- Joins the two legs of a mower's caster fork to the swivel stem.
- Datum: the stem's axis, and the underside of the legs' top flanges, against which the part lies.
- Legs: 8 mm thick, inner faces 132 mm each side, bent at 10 mm inside radius. Their flanges reach in to 70 mm from the middle, and run from 86 mm on the axle's side of the stem to 58 mm on the other.
- Stem: a 28 mm spigot passes down through the part, below a 40 mm shoulder that rests on it.
- The tyre's highest nearby point is 34 mm below the datum.
- Worst load: 3 kN upward at the wheel, 118 mm from the stem's axis, shared by the legs.
- 300 a year; wet grass and grit.

Each leg pushes up with 1.5 kN, 136 mm from the stem, so the plate bends with 204 N m at its middle. A 12 mm plate, 128 mm wide and less the stem's hole, has 100 x 12² / 6 = 2,400 mm³. That gives 85 MPa, comfortable for S355 and its welds under repeated knocks. The wheel's offset twists each half with 177 N m, about 29 MPa in shear.

The plate reaches 120 mm to each side, which keeps it clear of the legs' inner bends. Fore and aft it runs from 78 mm on the axle's side to 50 mm on the other, 8 mm short of the flanges at each end, which leaves a ledge for a fillet weld. Below it, 22 mm remain to the tyre.

The stem's hole is 28.3 mm: close enough to centre the stem while it is welded. Its 0.3 mm of play over 12 mm would let the stem lean by 1.4 degrees, so the 40 mm shoulder, clamped down on the plate, holds it square. The part is a flat laser-cut blank with 3 mm corners, and needs no machining.

The part in FreeCAD (millimetres):

```python
"""Fork bridge. Its origin lies on the stem's axis, in the top face of the legs' flanges, 8 mm above the datum; the axle is on the -x side."""

import FreeCAD as App
import Part
from FreeCAD import Vector

FORK = 8
BRIDGE_Y = 120
BRIDGE = 12


def block(xs, ys, zs, radius=0):
    """A box between two values on each axis, its upright edges rounded by radius."""
    size = [abs(b - a) for a, b in (xs, ys, zs)]
    box = Part.makeBox(*size, Vector(min(xs), min(ys), min(zs)))
    if not radius:
        return box
    upright = [e for e in box.Edges if e.BoundBox.ZLength > size[2] / 2]
    return box.makeFillet(radius, upright)


bridge = block((-78, 50), (-BRIDGE_Y, BRIDGE_Y), (-FORK - BRIDGE, -FORK), 3)
bridge = bridge.cut(Part.makeCylinder(28.3 / 2, BRIDGE + 2, Vector(0, 0, -FORK - BRIDGE - 1)))

result = bridge
Part.show(result)
```
